Where the tubes of our robot's arms join their housings, six countersunk M3 screws stand round the tube in a shallow seat. The seat is 60 mm in diameter and 11 mm wide, between surfaces of 62 mm, and the heads lie 0.3 mm under it. We want the screws covered: no dirt in the sockets, nothing for sleeves or packaging to catch on. A fitter must get at them without tools and put the same cover back. It may stand up to 1 mm proud of the tube. The arm moves quickly, so it must not creep or spin. Indoor use, near people's hands. There are eight such joints on a robot, which makes 240 a year.

An elastic ring needs no fastening and no tools: the fitter rolls it along the tube and back again. Silicone suits this, since it keeps its stretch for years and is soft to the touch. The ring is cut from extruded hose, so each one costs a single cut.

It is 11 mm wide, like the seat, whose two shoulders keep it from creeping along the arm. Its bore is 58.8 mm. On the 60 mm seat it is stretched by 2 %, which grips all round, and rolling it over the 62 mm tube takes only about 5 %.

The outside is 62 mm before fitting, so the wall is 1.6 mm thick. Once stretched on, the ring stands about 0.6 mm proud of the tube, inside the 1 mm allowed. The wall is thick enough to bridge the sunk screw heads.

The part in FreeCAD (millimetres):

```python
"""Tube band."""

import FreeCAD as App
import Part
from FreeCAD import Vector

LINK_D = 62
BAND_W = 11
BAND_T = 1
BAND_GRIP = 1.2


def sleeve(bore, d, z0, z1):
    base = Vector(0, 0, z0)
    return Part.makeCylinder(d / 2, z1 - z0, base).cut(Part.makeCylinder(bore / 2, z1 - z0, base))


result = sleeve(LINK_D - 2 * BAND_T - BAND_GRIP, LINK_D, 0, BAND_W)
Part.show(result)
```
